A pawl holds a circuit breaker's charged closing springs. This shaft blocks the pawl until a button or coil turns it 17°, rear side down.

Sizes in mm from the shaft's axis, x from the middle plane; angles at rest, from the rear upward.
- Frame plates with 10 mm holes, at x = ±35 to ±39. The shaft must not shift along x.
- Pawl: 6 thick, at x = 42.1. Its upright end stands 5 behind the axis and begins 0.6 above it. It pushes forward with an estimated 0.7 kN at most.
- Safety block: 3 thick, at x = -28.3, pivoted 48 behind and 36 above the axis. When down it reaches 58.2 from its pivot, and must stop the shaft before the pawl is free.
- Button's rod, 3.94 diameter: slides through the shaft at x = -16.8, 96°.
- Fixed in the shaft: a 4.03 pin at x = 4.8, 96°; the coil's 4 mm pin at x = 48, 8.5°.
- 3,000 a year.

A round bar cut to half its section holds the pawl on its edge and frees it with a small turn. At rest the edge stands 4.97 x sin 17° = 1.45 above the axis. The pawl begins at 0.6, so 0.85 of it is held. After 17° the flat lies level and the pawl passes over it.

The second half-moon, a quarter turn from the first, takes the safety block. Its edge meets the block after about 4°, while the pawl needs 10° to get free.

Both cuts are 6.4 wide, which gives the 6 mm pawl 0.2 on each side. The pawl pushes 3.1 outside the frame plate: 0.7 kN x 3.1 mm = 2.2 N m, less than 70 MPa in the half section. Strength is ample; the edge needs hardness, hence tempered 42CrMo4.

I turn the bar, mill the half-moons, ream the cross holes and grind it centreless to 9.94. Clips in two grooves, one on each side of the left plate, hold it endways.

The part in build123d (millimetres):

```python
"""Closing shaft, drawn turned to release, with the pawl's flat level; y runs to the rear and z up. At rest it stands 17 degrees back, rear side up, so angles here are 17 less than the brief's.
Its second half-moon is for the safety block."""

from build123d import *

CUT = Mode.SUBTRACT


def span(middle, size):
    return (middle - size / 2, middle + size / 2)


def wide(size):
    return span(0, size)


def grid(us, vs):
    return [(u, v) for u in us for v in vs]


O = (0, 0)
FRAME_IN, FRAME_T = 35, 4
FRAME_OUT = FRAME_IN + FRAME_T
CLOSE_SHAFT = (24, 202)
RELEASE_D = 10
RELEASE_TURN = 17
HALF_MOON_W = 6.4
BLOCK_X = -28.3
CLOSE_PIN_X = -16.8
CLOSING_PAWL_X = 42.1
CLOSING_FINGER_WAY = 96
FINGER_GUIDE_X = 4.8
CLOSING_COIL = (48, CLOSE_SHAFT[0] + 10)
CLIPS = {4: (9, 0.7), 5: (11, 0.7), 6: (12, 0.7), 8: (16, 1), 12: (23, 1.3)}
FIT = 0.06
SNUG = 0.02


def oblong(u, v, r=0):
    with BuildSketch() as s:
        with Locations((sum(u) / 2, sum(v) / 2)):
            RectangleRounded(u[1] - u[0], v[1] - v[0], r) if r else Rectangle(u[1] - u[0], v[1] - v[0])
    return s.sketch


def discs(places, d):
    with BuildSketch() as s:
        with Locations(*places):
            Circle(d / 2)
    return s.sketch


def prism(axis, sketch, ends, mode=Mode.ADD, draft=0):
    """Extrudes a sketch in (y, z), (x, z) or (x, y) along the third axis; draft narrows it toward the second end."""
    way = Vector(*(float(axis == a) for a in "xyz"))
    plane = {"x": Plane.YZ, "y": Plane.XZ, "z": Plane.XY}[axis]
    run = way * (ends[1] - ends[0])
    faces = [f if f.normal_at().dot(run) > 0 else -f for f in (Pos(way * ends[0]) * (plane * sketch)).faces()]
    extrude(faces, amount=run.length, taper=draft, mode=mode)


def block(x, y, z, mode=Mode.ADD):
    prism("z", oblong(x, y), z, mode)


def turned(axis, start, *steps):
    """A stepped round on the axis: each step is (diameter, where it ends)."""
    for d, end in steps:
        prism(axis, discs([O], d), (start, end))
        start = end


def grooves(axis, size, *places):
    """Grooves for DIN 6799 E-clips, by their middles."""
    for at in places:
        prism(axis, discs([O], CLIPS[size][0]) - discs([O], size), span(at, CLIPS[size][1] + 0.05), CUT)


def beside(face, size, side=1):
    """The middle of an E-clip that lies against a face."""
    return face + side * (CLIPS[size][1] / 2 + 0.05)


RELEASE_CLIPS = (beside(-FRAME_OUT, 8, -1), beside(-FRAME_IN, 8))
FINGER_HOLES, CLOSE_LONG_PINS = grid((CLOSE_PIN_X, FINGER_GUIDE_X), (CLOSING_FINGER_WAY - RELEASE_TURN,)), [(CLOSING_COIL[0], -RELEASE_TURN / 2)]


def cross_holes(pins, d):
    for x, angle in pins:
        add(Pos(x, 0, 0) * Rot(angle - 90, 0, 0) * Cylinder(d / 2, 2 * RELEASE_D, mode=Mode.PRIVATE), mode=CUT)


def release_shaft(ends, flat_x, pins, clip_xs, milled):
    with BuildPart() as p:
        turned("x", ends[0], (RELEASE_D - FIT, ends[1]))
        grooves("x", 8, *clip_xs)
        if milled:
            block(span(flat_x, HALF_MOON_W), wide(RELEASE_D), (0, RELEASE_D), CUT)
            cross_holes(pins, 4 - SNUG)
    return p.part


milled = True

with BuildPart() as p:
    add(release_shaft((-42, 53), CLOSING_PAWL_X, CLOSE_LONG_PINS, RELEASE_CLIPS, milled))
    if milled:
        block(span(BLOCK_X, HALF_MOON_W), (0, RELEASE_D), wide(RELEASE_D), CUT)
        cross_holes(FINGER_HOLES, 4)

result = p.part
```
